On a drone's hinged lid, this piece reaches down over the seam to be locked by a cross pin on the body. From the centre of the lid's flat, y up along it and z outward, four M3 screws lie 28 mm apart across and 15 mm along y, and with the lid pressed down on its seat the pin should pass at y = −48.7, z = 14.8. The pin has an M4 tip and a 3.1 mm neck, and enters from +x between lugs 8 mm apart; a seat 5 mm below its axis stops the tongue, a plate lies 6.5 mm behind it, and the seal then pushes the lid back up against the pin with 27 N. Lid and body vary a little, it is used outdoors, and 150 are made a year.

The pin lies far below the lid's flat and well out from it, so the piece is a small hook. I mill it from a block of 7075, which keeps a slender tongue from bending when the lid is knocked.

It is 6 mm wide, with 1 mm to spare on each side between the lugs, and 5 mm thick. The 27 N act about 14 mm off its root, so bending is 27 × 14 / 25 = 15 MPa; handling rules, not the seal.

The end is a round eye of 10 mm, whose 5 mm radius rests on the seat and still clears the plate behind. Its hole is 6 mm. The M4 tip therefore passes with the eye up to 1 mm off line, and a countersink of 7.4 mm on the pin's side guides it in.

A base of 40 × 26 mm, 2 mm thick, spreads the pull over four screws.

The model, in build123d:

```python
"""Catch tongue."""

import math
from build123d import *

M3_CLEAR = 3.4
BODY_H = 165
SHOULDER_LEAN = 30
SEAM = 4
LID_RING_PROUD = 0.3
CLEVIS_AT = (255.2, 148)
TONGUE_AT, TONGUE_LEAN = (232, 24.5), 20
CATCH_W, CATCH_L, CATCH_T, CATCH_CORNER = 40, 26, 2, 4
CATCH_HOLES = (28, 15)
TONGUE_W, TONGUE_T, EYE_D, EYE_H = 6, 5, 10, 8.5
EYE_HOLE, EYE_SINK = 6, 7.4  # the wide eye takes up the scatter of lid and body
CATCH_BLEND = 5.5
PIN_D = 4
LID_Z = BODY_H + SEAM + LID_RING_PROUD


def turned_by(degrees, x, y=0):
    """The point (x, y), turned about the origin."""
    c, s = math.cos(math.radians(degrees)), math.sin(math.radians(degrees))
    return (x * c - y * s, x * s + y * c)


def corners(length, width):
    return [(sx * length / 2, sy * width / 2) for sx in (1, -1) for sy in (1, -1)]


def leaning(x, z, degrees):
    """A plane through (x, 0, z) that faces +x, raised by the angle; its own x runs across."""
    along, up = turned_by(degrees, 1)
    return Plane((x, 0, z), x_dir=(0, 1, 0), z_dir=(along, 0, up))


CLEVIS_FLAT = leaning(*CLEVIS_AT, SHOULDER_LEAN)  # on the body
TONGUE_FLAT = leaning(*TONGUE_AT, TONGUE_LEAN)  # on the lid
CATCH_SCREWS = corners(*CATCH_HOLES)


def rounded_polygon(points):
    """A face through (x, y) or (x, y, corner radius)."""
    with BuildSketch() as face:
        Polygon(*[point[:2] for point in points], align=None)
        for x, y, radius in [point for point in points if len(point) == 3]:
            fillet(face.vertices().sort_by_distance((x, y, 0))[0], radius)
    return face.sketch


EYE_RISE = (EYE_HOLE - PIN_D) / 2 - 0.1  # the gasket lifts the shut lid off its seat
EYE_ON_BODY = CLEVIS_FLAT.from_local_coords((0, 0, EYE_H)) + Vector(0, 0, EYE_RISE)
EYE = TONGUE_FLAT.to_local_coords(EYE_ON_BODY - Vector(0, 0, LID_Z))  # as the tongue sees it
CATCH_FOOT = CATCH_L / 2 - 3.5  # where the flank of tongue or lug would meet the plate


def catch_section(ridge):
    """A plate of the catch, seen from its side, with the corners of what stands on it."""
    half = CATCH_L / 2
    return rounded_polygon([(-half, 0), (half, 0), (half, CATCH_T), (CATCH_FOOT, CATCH_T, CATCH_BLEND), *ridge])


def tongue_section():
    crest, half = EYE.Z - 2, TONGUE_T / 2
    with BuildSketch() as side:
        add(catch_section([(1, crest + half, 17), (EYE.Y, EYE.Z + half), (EYE.Y, EYE.Z - half), (-CATCH_L / 2, crest - half + 0.5, CATCH_BLEND)]))
        with Locations((EYE.Y, EYE.Z)):
            Circle(EYE_D / 2)
        fillet(side.vertices().filter_by_position(Axis.X, EYE.Y + 1, EYE.Y + EYE_D / 2), CATCH_BLEND)
    return side.sketch


def catch_plate(side, width):
    with BuildPart() as plate:
        with BuildSketch():
            RectangleRounded(CATCH_W, CATCH_L, CATCH_CORNER)
            with Locations(*CATCH_SCREWS):
                Circle(M3_CLEAR / 2, mode=Mode.SUBTRACT)
        extrude(amount=CATCH_T)
        with BuildSketch(Plane.YZ):
            add(side)
        extrude(amount=width / 2, both=True)
    return plate.part


with BuildPart() as tongue:
    add(catch_plate(tongue_section(), TONGUE_W))
    with Locations(Location(EYE + Vector(TONGUE_W / 2, 0, 0), (0, 90, 0))):
        CounterSinkHole(EYE_HOLE / 2, EYE_SINK / 2, 2 * TONGUE_W, counter_sink_angle=90)

result = tongue.part
```
